- Closes the engine end of a terminal box that sits astride a generator's frame, and joins the box's two sides and lid.
- Heights count from the shaft's axis, widths from the centreline.
- The frame below is a hexagon. Its flat top is 223 mm up and reaches 122 mm to each side, with 25 mm corner radii. Its flanks then slope out, 32.5° from upright, to 255 mm at 14 mm up. A rubber edging, 2 mm thick, lies between frame and panel.
- The side panels' inner faces are at 255 mm. Each takes three M5 screws, 12 mm behind the box's front plane, at heights of 79, 262 and 445 mm. Along its top each has a flange of its own for the lid's seal, which reaches in to 234 mm from the centreline.
- The lid's seal lies at 491 mm. Two M5 screws come down there, 160 mm to each side, also 12 mm behind the front plane.
- Outdoors, IP23, with engine vibration. It carries no other load.
- 1,200 a year; hands will touch its edges.

This wall has to follow the frame's shape below and give the other panels something to screw to.

I cut it from 2 mm DC01 and fold it. The lower edge is a saddle, 2 mm clear of the hexagon, which is the thickness of the rubber edging. Its two legs end 36 mm above the axis. There the sloping frame leaves only 7.6 mm of flat sheet beside the bend, and further down it would run out to nothing.

Flanges of 23 mm on both sides and the top point into the box. They carry the screws 12 mm behind the front, make a seat for the lid's seal, and stiffen the sheet against vibration.

An M5 thread in 2 mm sheet would have only two and a half turns. Eight 6.4 mm holes therefore take clinch nuts, six for the sides and two for the lid. The cut edges are broken by 0.2 mm with a brush, and the panel is powder coated.

The model, in FreeCAD:

```python
"""Front panel, drawn with x across, y up from the shaft's axis and z to the rear from the box's front plane. In the names, _Y is a width and _Z a height."""

from math import cos, radians, sin, tan
import FreeCAD as App
import Part
from FreeCAD import Vector

BRUSHED_EDGE = 0.2
CLINCH = {4: (5.4, 7.9, 2), 5: (6.4, 8.7, 2), 6: (8.7, 11, 4)}
HEX_Y, HEX_Z, HEX_LAP_Z, HEX_LEAN, HEX_R = 255, 223, 14, 32.5, 25
BOX_TOP_Z, BOX_T, BOX_FLANGE = 491, 2, 23
BOX_Y = HEX_Y + BOX_T
BOX_BEND = 2 * BOX_T
BOX_SCREW_EDGE, BOX_SCREW_ZS, LID_SCREW_Y = 12, (79, 262, 445), 160
PANEL_TIP_Z = 36
EDGING_T = 2


def slope_y(z, off=0):
    """Half the hexagon's width at height z, off outside its skin."""
    return HEX_Y - (abs(z) - HEX_LAP_Z) * tan(radians(HEX_LEAN)) + off / cos(radians(HEX_LEAN))


SIDES = (-1, 1)


def mirrored(half):
    """A line that is symmetric about the y axis, from one half."""
    return [*half, *((-x, y) for x, y in half[::-1])]


def clinch_holes(part):
    """The holes for the clinch nuts in the flanges."""
    r = CLINCH[5][0] / 2
    holes = [Part.makeCylinder(r, BOX_T, Vector(s * (PANEL_Y + BOX_T), z, BOX_SCREW_EDGE), Vector(s, 0, 0)) for s in SIDES for z in BOX_SCREW_ZS]
    holes += [Part.makeCylinder(r, BOX_T, Vector(s * LID_SCREW_Y, PANEL_TOP_Z + BOX_T, BOX_SCREW_EDGE), Vector(0, 1, 0)) for s in SIDES]
    return part.cut(holes)


def fold_up(start, end, height):
    """A box panel's flange on the edge from start to end; the panel lies on the left."""
    a, b = Vector(*start), Vector(*end)
    half = (b - a).Length / 2
    way = (b - a).normalize()

    def spot(x, y):
        return Vector(x, y, -half)

    def on_bend(r):
        return spot(r * sin(radians(45)), BOX_BEND - r * cos(radians(45)))

    section = Part.Wire([
        Part.Arc(spot(0, 0), on_bend(BOX_BEND), spot(BOX_BEND, BOX_BEND)).toShape(),
        Part.LineSegment(spot(BOX_BEND, BOX_BEND), spot(BOX_BEND, height)).toShape(),
        Part.LineSegment(spot(BOX_BEND, height), spot(BOX_T, height)).toShape(),
        Part.LineSegment(spot(BOX_T, height), spot(BOX_T, BOX_BEND)).toShape(),
        Part.Arc(spot(BOX_T, BOX_BEND), on_bend(BOX_T), spot(0, BOX_T)).toShape(),
        Part.LineSegment(spot(0, BOX_T), spot(0, 0)).toShape(),
    ])
    flange = Part.Face(section).extrude(Vector(0, 0, 2 * half))
    centres = [(e, e.CenterOfMass) for e in flange.Edges]
    flange = flange.makeChamfer(BRUSHED_EDGE, [e for e, c in centres if c.x > 0.01 and (abs(c.z) > 0.01 or c.y > height - 0.01)])
    # The root runs on unbroken into the panel
    root = Part.makeBox(2 * BRUSHED_EDGE, BOX_T, 2 * half, Vector(-2 * BRUSHED_EDGE, 0, -half))
    flange = flange.fuse(root).removeSplitter()
    turn = App.Rotation(Vector(way.y, -way.x, 0), Vector(0, 0, 1), way * -1, "ZXY")
    return flange.transformed(App.Placement((a + b) * 0.5, turn).toMatrix())


def brush(part, t):
    """Breaks the edges between the two skins of a sheet and its cut faces."""
    return part.makeChamfer(BRUSHED_EDGE, [e for e in part.Edges if abs(e.CenterOfMass.z - t / 2) > 0.01])


PANEL_Y, PANEL_TOP_Z = HEX_Y - BOX_BEND, BOX_TOP_Z - BOX_BEND  # where the end panels' bends begin
TOP_FLANGE_Y = BOX_Y - BOX_FLANGE - 1


def end_flanges():
    """The flanges of an end panel, for the side panels and the lid."""
    return [
        fold_up((PANEL_Y, PANEL_TIP_Z), (PANEL_Y, PANEL_TOP_Z), BOX_FLANGE),
        fold_up((TOP_FLANGE_Y, PANEL_TOP_Z), (-TOP_FLANGE_Y, PANEL_TOP_Z), BOX_FLANGE),
        fold_up((-PANEL_Y, PANEL_TOP_Z), (-PANEL_Y, PANEL_TIP_Z), BOX_FLANGE),
    ]


saddle = HEX_Z + EDGING_T
corners = [Vector(x, y, 0) for x, y in mirrored([(slope_y(saddle, EDGING_T), saddle), (slope_y(PANEL_TIP_Z, EDGING_T), PANEL_TIP_Z), (PANEL_Y, PANEL_TIP_Z), (PANEL_Y, PANEL_TOP_Z)])]
part = Part.Face(Part.makePolygon(corners + corners[:1])).extrude(Vector(0, 0, BOX_T))
saddle_corners = [e for e in part.Edges if abs(e.CenterOfMass.z - BOX_T / 2) < 0.01 and abs(e.CenterOfMass.y - saddle) < 0.01]
part = part.makeFillet(HEX_R + EDGING_T, saddle_corners)
part = brush(part, BOX_T)
for flange in end_flanges():
    part = part.fuse(flange).removeSplitter()
part = clinch_holes(part)

result = part.removeSplitter()
Part.show(result)
```
